At both ends of a folding roof wing, a plate must carry the hinge and let the folded wing be pinned, so that it can't swing while the vehicle drives. Measured from the pivot, an 8 mm sleeve, the aluminium roof tie to which the plate is joined has its underside 28 mm above and ends 15 mm outboard, running on inward. The wing's end rafter turns beside the plate from 21° below level to plumb, and has a hole for an 8 mm pin 44 mm from the pivot. A branch pushing the folded wing loads each pin with 650 N. It is outdoor work, for 160 plates a year.

The plate is 5 mm aluminium 5052-H32, cut by laser and tumbled, and it welds to the tie. At the pin, 650 N on 8 × 5 mm gives a bearing pressure of 16 MPa.

The folded rafter hangs plumb, so its pin hole comes 44 mm straight below the pivot. The plate has an 8.5 mm hole there, with about 10 mm of metal round its lower side. Beside the pivot's hole it is the only one. Inboard of plumb the rafter never turns, so a further hole on that radius would hold nothing, and a pin put in it by mistake would leave the folded wing free to swing.

The top edge runs from 15 mm outboard, flush with the tie's end, to 120 mm inboard. The 135 mm weld holds the plate against the pin's push, which acts 72 mm below it. The inboard arm stays plain, as nothing bolts to it and a hole of that size would take the pin as well. The lower corners are rounded, at 8 to 20 mm, as they hang near the workers' heads.

CAD program (CadQuery, mm):

```python
"""Hinge quadrant."""

import cadquery as cq

SLEEVE_HOLE = {6: 8.2, 8: 10.2}
TIE_Z = 3020
HINGE_Z = 2992
LUG_T = 5
INDEX_R = 44
INDEX_HOLE = 8.5


def flat(outline, t):
    """A plate that stands in the XZ plane, half of its thickness to each side.

    The outline is made of (x, z) or (x, z, corner radius).
    """
    plate = cq.Workplane("XZ").polyline([p[:2] for p in outline]).close().extrude(t / 2, both=True)
    for x, z, r in (p for p in outline if len(p) == 3):
        plate = plate.edges("|Y").edges(cq.selectors.NearestToPointSelector((x, 0, z))).fillet(r)
    return plate


def make_hinge_quadrant():
    top = TIE_Z - HINGE_Z
    return (
        flat([(15, top), (-120, top), (-120, 0, 8), (-55, -18, 20), (-15, -72, 18), (17, -50, 20)], LUG_T)
        .copyWorkplane(cq.Workplane("XZ", origin=(0, -LUG_T / 2, 0)))
        .pushPoints([(0, 0)])
        .hole(SLEEVE_HOLE[6])
        .pushPoints([(0, -INDEX_R)])
        .hole(INDEX_HOLE)  # pins the folded wing; no other hole may take the pin
    )


result = make_hinge_quadrant()
```
